A lift carriage raises a hollow shaft inside a vacuum bellows. This flange joins carriage, shaft and bellows. Distances run forward from its back face, which rests on the carriage.

- Carriage: two M3 screws from behind, 40.6 mm apart; pull up to 58 N, push up to 65 N.
- Bellows: end rim at 6.2 mm, 31.7 mm across, 0.1 mm foil, bore 16 mm. The end diaphragm must be free to flex.
- Shaft: spigot 10.96 mm across, from 7 to 15 mm, then a 12.7 mm shoulder. The joint is permanent and vacuum tight, with no crevice open to the vacuum.
- Stem coupling: an M12 x 1 nut enters from behind and works against the shaft's end at 7 mm.
- Bolts on a 50.8 mm circle lie ahead, two of them in line with the M3 screws. The other two need a straight driver past this flange.

We need 400 a year.

The shaft joint has to be welded on the vacuum side, yet the coupling thread must stay true. So a 14 mm boss runs 8.8 mm forward of the lip, inside the bellows' 16 mm bore. The spigot sits in an 11 mm seat, 8 mm long, and is welded at the boss's end, 8 mm from the thread. The crevice round the spigot then opens to air.

I turn it from 316L bar, with seat and M12 port in one chucking so that shaft and nut share an axis. The outline is milled: a 39.4 mm square on its corner, 52 mm across the screw corners and cut to 33 mm the other way, which clears two bolts for the driver. The plate is 3 mm thick, enough thread for 29 N a screw.

The collar ends in a 0.3 mm lip, because a solid edge would draw the heat away from 0.1 mm foil. The face inside is sunk 0.6 mm, clear of the diaphragm.

The model, in CadQuery:

```python
"""Moving flange, with its weld lip on z = 0. The back face, from which the brief measures, is at z = 6.2; forward is -z."""

import math

import cadquery as cq

EDGE = 0.2  # edge break
BELLOWS_D = 31.7
PLATE_T = 3
COLLAR_L = 3.2
ROOT_R = 0.4
LIP_T = 0.3
LIP_BORE, RECESS = 29.7, 0.6  # inside the lip the face is sunk clear of the end diaphragm
RELIEF_W = 0.6
RELIEF_D = 30.1
FLANGE_L = PLATE_T + COLLAR_L
MOVING_SIDE = 39.4
MOVING_D = 52
MOVING_W = 33
SCREW_SPAN = 40.6
SCREW_D = 3  # tapped M3: the screws come from the carriage's side
SEAT_D, SEAT_L = 11, 8  # takes the shaft's spigot
PORT_D = 12
PORT_L = 7
BOSS_D, BOSS_L = 14, SEAT_L + PORT_L - FLANGE_L  # thin neck that takes the shaft weld
BOSS_FOOT = 1


def rims(part, d):
    """The circular edges of that diameter, from the lowest up."""
    return (
        part.edges("%CIRCLE")
        .filter(lambda e: abs(2 * e.radius() - d) < 0.01)
        .sort(lambda e: e.Center().z)
    )


def flange(outline):
    """The raised weld lip on z = 0, its relief groove, the collar, and a plate of that outline."""
    body = outline.extrude(PLATE_T).faces("|Z").edges().chamfer(EDGE)
    body = body.union(cq.Workplane("XY").circle(BELLOWS_D / 2).extrude(COLLAR_L))
    body = rims(body, BELLOWS_D)[-1].fillet(ROOT_R)
    relief = (
        cq.Workplane("XY")
        .workplane(offset=LIP_T)
        .circle(BELLOWS_D / 2)
        .circle(RELIEF_D / 2)
        .extrude(RELIEF_W)
    )
    recess = cq.Solid.makeCone(LIP_BORE / 2, LIP_BORE / 2 - RECESS, RECESS)
    return body.cut(relief).cut(recess)


# a square on its corner, its tips rounded to MOVING_D and its sides cut to MOVING_W
tip_angle = math.pi / 4 - math.acos(MOVING_SIDE / MOVING_D)
tip_x = MOVING_D / 2 * math.cos(tip_angle)
tip_y = MOVING_D / 2 * math.sin(tip_angle)
flat_x = MOVING_SIDE / math.sqrt(2) - MOVING_W / 2
outline = (
    cq.Workplane("XY")
    .workplane(offset=COLLAR_L)
    .moveTo(tip_x, -tip_y)
    .threePointArc((MOVING_D / 2, 0), (tip_x, tip_y))
    .lineTo(flat_x, MOVING_W / 2)
    .lineTo(-flat_x, MOVING_W / 2)
    .lineTo(-tip_x, tip_y)
    .threePointArc((-MOVING_D / 2, 0), (-tip_x, -tip_y))
    .lineTo(-flat_x, -MOVING_W / 2)
    .lineTo(flat_x, -MOVING_W / 2)
    .close()
)

boss = cq.Workplane("XY").workplane(offset=RECESS).circle(BOSS_D / 2).extrude(-(BOSS_L + RECESS))
moving = flange(outline).union(boss)
moving = rims(moving, BOSS_D)[-1].chamfer(BOSS_FOOT)
moving = (
    moving.faces(">Z")
    .workplane(origin=(0, 0, FLANGE_L))
    .cboreHole(SEAT_D, PORT_D, PORT_L)
    .faces(">Z")
    .workplane(origin=(0, 0, FLANGE_L))
    .rarray(SCREW_SPAN, 1, 2, 1)
    .hole(SCREW_D)
)
moving = moving.newObject(
    [rims(moving, SEAT_D).vals()[0], rims(moving, PORT_D).vals()[-1], *rims(moving, SCREW_D).vals()]
).chamfer(EDGE)

result = moving
```
